This hollow shaft carries a robot's arm and turns it with up to 50 N m, from air below into vacuum with etch gas above, at up to 80 °C. Depths are from the face on which the arm sits.

Arm: bore 56, eight M5 on 78, a 4 mm dowel midway between two.

Outside, all fitted from below:
- bearing 60 x 78 x 10, at 16 to 26
- magnetic-fluid seal, bore 57.14, at 40 to 73; its flux closes through you across 0.07 mm
- bearing 55 x 80 x 13, at 88 to 101, pushed up by a 4 mm wave spring and a nut M50 x 1.5, 14 wide
- clamp hub, bore 48, at 121 to 134, set screw at 127, 232.5° anticlockwise from the dowel as seen from above

Inside, round a second shaft:
- bearing 25 x 37 x 7, at 3 to 10, from above
- seal 34 across with O-rings, at 67 to 100, pressed up by air
- bearing 20 x 37 x 9, at 110 to 119

150 a year.

The seal needs a magnetic shaft and the etch gas a stainless one, so it is 17-4PH, hardened to 33 HRC.

Outside, the diameters grow upward: 48, 50, 55, 57, 60, then a 66 mm shoulder and a 90 mm head. The upper bearing passes the 57 mm seal land without touching it, and the lower one stops before it. The lower seat is at most 54.985 mm, so that bearing slides and its spring can preload the pair.

Inside, a 32 mm lip stops the seal against the air's push. Below the seal's 34 mm bore, a 15° cone opens to 35.6 and leads the O-rings in.

The contents set the size, not strength: at the tail the wall is 5.5 mm, and 50 N m makes under 4 MPa. A shallow flat there takes the set screw, so its burr can't jam the hub.

It is turned and bored with stock left on, drilled, tapped and hardened. Seats and seal land are then ground, and the dowel hole is reamed; grooves at the bearing shoulders let the wheel run out.

The model, in FreeCAD:

```python
"""Outer shaft. It grows by steps from the tail up, so that no bearing touches the seal's land on its way, and thread and lower seat pass the poles in a guard sleeve.
z = 0 is the tail's end, and the arm's face lies at 139. Names that end in _Z are heights in the robot, where that face is at 527."""

import math
import FreeCAD as App
import Part
from FreeCAD import Vector

FIT = 0.03
LEAD = 0.5  # lead-in chamfer
EDGE = 0.4
DOWEL = 4
PRESS = 0.02  # off a reamed hole that grips a dowel
RUN_OUT_W, RUN_OUT_DEPTH = 1.5, 0.3  # for the grinding wheel, where a bearing's seat meets its shoulder
SHAFT_HUB_TURN = 30
SHAFT_HUB_BORE = 48
HUB_SET_ANGLE = 225
FLAT_DEPTH = 0.4
# shoulder and lip bear on the inner and the outer ring
NECK_BEARING = dict(bore=60, od=78, width=10, shoulder=66, lip=72.5)
B71911 = dict(bore=55, od=80, width=13, shoulder=63, lip=75)
B6904 = dict(bore=20, od=37, width=9, shoulder=25, lip=34)
B6805 = dict(bore=25, od=37, width=7, shoulder=28.5, lip=33.5)
NECK_BEARING_Z, LOWER_NECK_BEARING_Z, SHAFT_BEARING_Z, LOWER_SHAFT_BEARING_Z = 501, 426, 517, 408  # all four outer rings bear on shoulders of their housings
# the air holds a seal up against a lip of its housing; no bearing load passes through it
OUTER_SEAL = dict(land=57, od=74, lip=71.5, mouth=76, top=487, ring=70)
INNER_SEAL = dict(land=22, od=34, lip=32, mouth=35.6, top=460, ring=30)
SEAL_LEAD_ANGLE = 15
NECK_SPACER_Z, SHORT_SPACER_Z = LOWER_NECK_BEARING_Z + B71911["width"], LOWER_SHAFT_BEARING_Z + B6904["width"]
# a nested wave spring preloads each pair; the lower inner ring slides on its seat
OUTER_WAVE = dict(od=B71911["shoulder"], bore=55.5, sheet=0.8, turns=3, waves=4, height=4, free=5.7, newtons=700)
OUTER_JOURNAL = B71911["bore"] - 0.015
OUTER_NUT = dict(d=50, pitch=1.5, od=70, face=64, width=14, slot=6, deep=2.5)
OUTER_NUT_Z = LOWER_NECK_BEARING_Z - OUTER_WAVE["height"]
OUTER_SHAFT_Z, OUTER_HEAD_D, OUTER_HEAD_T, OUTER_HEAD_PCD, LINK_BORE, PILOT_H = 388, 90, 13, 78, 56, 3
OUTER_THREAD = [z - OUTER_SHAFT_Z for z in (OUTER_NUT_Z - OUTER_NUT["width"] - OUTER_NUT["pitch"], OUTER_NUT_Z - 2 * OUTER_NUT["pitch"])]  # this nut goes up to a shoulder
SEAT_OVER = 2  # a seat or a land runs so far past what it carries
OUTER_FLAT_L = 16
LOWER_Z = 527


def polar(r, angle):
    return r * math.cos(math.radians(angle)), r * math.sin(math.radians(angle))


def circle_of(pcd, count):
    return [polar(pcd / 2, 360 * k / count) for k in range(count)]


LINK_HOLES, LINK_DOWEL = circle_of(OUTER_HEAD_PCD, 8), polar(OUTER_HEAD_PCD / 2, 22.5)


def section(*corners):
    """The half section of a turned piece, from corners (diameter, z) or (diameter, z, chamfer)."""
    places = [Vector(d / 2, 0, z) for d, z, *_ in corners]
    points = []
    for k, (d, z, *broken) in enumerate(corners):
        place = places[k]
        if broken:
            for neighbour in (places[k - 1], places[(k + 1) % len(places)]):
                along = neighbour - place
                points.append(place + along * (broken[0] / along.Length))
        else:
            points.append(place)
    return Part.Face(Part.makePolygon(points + points[:1]))


def drill(d, depth, x, y, z):
    """The cutter for a hole down from a face at z."""
    return Part.makeCylinder(d / 2, depth, Vector(x, y, z - depth))


def run_out(d, shoulder, inside=False, over=False):
    """The corners of the groove in which a ground diameter ends under its shoulder, or over it: up a shaft, or down a bore."""
    way, side = -1 if inside else 1, 1 if over else -1
    floor, end = d - 2 * way * RUN_OUT_DEPTH, shoulder + side * RUN_OUT_W
    return [(d, end), (floor, end), (floor, shoulder)][::-way * side]


def stepped_bore(top, upper, upper_z, seal, lower, spacer_z, bottom, zero):
    """The corners down a seal's housing: the upper bearing goes in from above, the seal and the lower bearing from below."""
    cone = (seal["mouth"] - seal["od"]) / 2 / math.tan(math.radians(SEAL_LEAD_ANGLE))
    corners = [(upper["od"], top, LEAD), *run_out(upper["od"], upper_z, inside=True, over=True), (seal["lip"], upper_z), (seal["lip"], seal["top"]),
               *run_out(seal["od"], seal["top"], inside=True), (seal["od"], spacer_z + cone), (seal["mouth"], spacer_z),
               *run_out(lower["od"], spacer_z, inside=True), (lower["od"], bottom, 1)]
    return [(d, z - zero, *broken) for d, z, *broken in corners]


def level(z):
    return z - OUTER_SHAFT_Z


tail, relief, journal, (start, end) = SHAFT_HUB_BORE - FIT, OUTER_NUT["d"] - 1.5 * OUTER_NUT["pitch"], OUTER_JOURNAL, OUTER_THREAD
land, land_end = level(NECK_SPACER_Z) + SEAT_OVER, level(NECK_BEARING_Z) - SEAT_OVER
shoulder, seat = level(NECK_BEARING_Z + NECK_BEARING["width"]), level(LOWER_Z)
bore = stepped_bore(LOWER_Z + PILOT_H, B6805, SHAFT_BEARING_Z, INNER_SEAL, B6904, SHORT_SPACER_Z, OUTER_SHAFT_Z, OUTER_SHAFT_Z)
profile = section((tail, 0, LEAD), (tail, start), (OUTER_NUT["d"], start + 1), (OUTER_NUT["d"], end), (relief, end), (relief, level(OUTER_NUT_Z)),
                  (journal, level(OUTER_NUT_Z), LEAD), (journal, land), (OUTER_SEAL["land"], land + SEAT_OVER), (OUTER_SEAL["land"], land_end),
                  (NECK_BEARING["bore"], land_end, LEAD), *run_out(NECK_BEARING["bore"], shoulder), (NECK_BEARING["shoulder"], shoulder),
                  (NECK_BEARING["shoulder"], seat - OUTER_HEAD_T), (OUTER_HEAD_D, seat - OUTER_HEAD_T, EDGE), (OUTER_HEAD_D, seat, EDGE),
                  (LINK_BORE - FIT, seat), (LINK_BORE - FIT, seat + PILOT_H, LEAD), *bore)
shaft = profile.revolve(Vector(0, 0, 0), Vector(0, 0, 1), 360)

# flat for the set screw
flat = Part.makeBox(2, SHAFT_HUB_BORE, 2 * OUTER_FLAT_L, Vector(SHAFT_HUB_BORE / 2 - FLAT_DEPTH, -SHAFT_HUB_BORE / 2, -OUTER_FLAT_L))
flat.rotate(Vector(0, 0, 0), Vector(0, 0, 1), SHAFT_HUB_TURN + HUB_SET_ANGLE)

holes = [drill(5, OUTER_HEAD_T, x, y, seat) for x, y in LINK_HOLES]
holes.append(drill(DOWEL - PRESS, OUTER_HEAD_T, *LINK_DOWEL, seat))

result = shaft.cut([flat] + holes)
Part.show(result)
```
